The tool flange of a robot turns in two bearings of 72 mm outside diameter, set in the front of the wrist. We need the cover that holds them in and closes the grease room.

Datum: the wrist's front face, 87 mm across, with six M3 threads on a 79.5 mm circle. The front bearing ends 4 mm behind this face, in a 72 mm bore; its outer ring is 2.7 mm thick. The shaft is 58 mm there and widens to a turning flange of 72 mm, whose back is 5 mm ahead of the face. A lip seal of 58 × 66 × 5 mm has to be housed. The outer rings must be clamped without play while the arm tilts the flange with up to 150 N m, the peak of the forearm's roll drive, which acts across the flange's axis when the wrist is bent square. A 5 mm gauge key must be able to set the last axis to zero across this joint; the turning flange's notch for it then stands 22.5° anticlockwise from the wrist's top screw, seen from the front. Spatter falls on the outside. 1,000 a year.

One turned aluminium ring clamps, seals and covers within the 5 mm in front of the face.

Its spigot, 71.9 mm outside and 66 inside, reaches back 4 mm to the bearing. Its chamfers leave a face from 67 to 70.9 mm, which presses on the outer ring only. The flange behind the screw heads starts 0.3 mm clear of the wrist's face. The six screws therefore pull on the bearings and not on the casting. They are tightened to 1 N m and no more, as the thin ring would yield under the full torque of class 12.9 screws. Each then gives about 1.7 kN, and the 10 kN of all six, on a face of 69 mm mean diameter, keep it shut up to 10,000 N × 0.0345 m / 2 = 172 N m, against 150. Screws tightened by torque may fall a quarter short, which leaves 129 N m. But the bearings stand back to back, 26 mm apart, with 25° contact on a 63.5 mm ball circle, so the bore takes 26 / (26 + 63.5 × tan 25°) = 47% of the tilt as sideways forces. At most 80 N m is left for the face.

Two bearings at the low end of their width tolerance can use up the whole 0.3 mm. After tightening, a 0.05 mm feeler must therefore enter the gap all round; if it does not, 0.3 mm is turned off the back of the flange.

Because of that gap the face cannot seal. An O-ring of 1.5 mm cord does it, in a groove 2 mm wide and 69.7 mm at the root, squeezed by about a quarter in the 72 mm bore.

The lip seal presses into the 66 mm bore against a 2 mm lip. The front ends 4.5 mm ahead of the datum, 0.5 mm short of the turning flange.

The outside is 87 mm, flush with the wrist. A shallow 5 mm notch in the rim takes the gauge key. The ring is screwed on with this notch 22.5° anticlockwise from the top screw, seen from the front; the holes would also let it on 60° out, and the zero would be false. Only the rim and the front are painted; spigot, groove, bores, notch and screw seats stay bare.

The part in OpenSCAD (millimetres):

```openscad
// Retainer. Z runs forward along the flange's axis; the wrist's front face, the datum, lies at Z = 86.

$fn = 192;
eps = 0.01;

FLANGE_X = 100;
LEAD = 0.5;
NIP = 0.3;
CLEAR = 3.4;  // M3
B71811 = [55, 72, 9];  // bore, outside diameter, width
J6_SEAL = [58, 66, 5];
ZERO_KEY = 5;
J6_ZERO_ANGLE = 112.5;
WRIST_R = 43.5;
WRIST_FRONT = 86;
RETAINER_BOLTS = [79.5, 6, 30];  // pcd, count, start
J6_BEARING_X = [47, 73];

J6_FRONT = J6_BEARING_X[1] + B71811[2];
RETAINER_END = FLANGE_X - 9.5;
SPIGOT_R = (B71811[1] - 0.1) / 2;
SPIGOT_END = WRIST_FRONT + NIP;
SEAL_R = J6_SEAL[1] / 2;
SEAL_END = J6_FRONT + 1.5 + J6_SEAL[2];
BORE_R = 60 / 2;
GROOVE_ROOT_R = (B71811[1] - 2.3) / 2;
GROOVE_TOP_R = B71811[1] / 2;

// Radius and z along the outside and back along the bore, with a chamfer on every standing corner.
module contour() {
    polygon([
        // its spigot clamps the outer rings
        [SPIGOT_R - LEAD, J6_FRONT],
        [SPIGOT_R, J6_FRONT + LEAD],
        [SPIGOT_R, SPIGOT_END],
        [WRIST_R - LEAD, SPIGOT_END],
        [WRIST_R, SPIGOT_END + LEAD],
        [WRIST_R, RETAINER_END - LEAD],
        [WRIST_R - LEAD, RETAINER_END],
        // bore
        [BORE_R + LEAD, RETAINER_END],
        [BORE_R, RETAINER_END - LEAD],
        [BORE_R, SEAL_END + LEAD],
        [BORE_R + LEAD, SEAL_END],
        [SEAL_R, SEAL_END],
        [SEAL_R, J6_FRONT + LEAD],
        [SEAL_R + LEAD, J6_FRONT]
    ]);
}

module turned() {
    rotate_extrude()
        difference() {
            contour();
            translate([GROOVE_ROOT_R, J6_FRONT + 1.2])
                square([GROOVE_TOP_R - GROOVE_ROOT_R, 2]);
        }
}

module screws() {
    for (k = [0 : RETAINER_BOLTS[1] - 1])
        rotate(RETAINER_BOLTS[2] + 360 * k / RETAINER_BOLTS[1])
            translate([RETAINER_BOLTS[0] / 2, 0, WRIST_FRONT])
                cylinder(d = CLEAR, h = RETAINER_END - WRIST_FRONT + eps);
}

// A keyway between the centres of its two ends.
module zero_notch(inner, outer, depth) {
    rotate(J6_ZERO_ANGLE)
        translate([0, 0, RETAINER_END - depth])
            linear_extrude(depth + eps)
                hull()
                    for (r = [inner, outer])
                        translate([r, 0])
                            circle(d = ZERO_KEY);
}

difference() {
    turned();
    screws();
    zero_notch(WRIST_R - 5, WRIST_R + 4, 2);
}
```
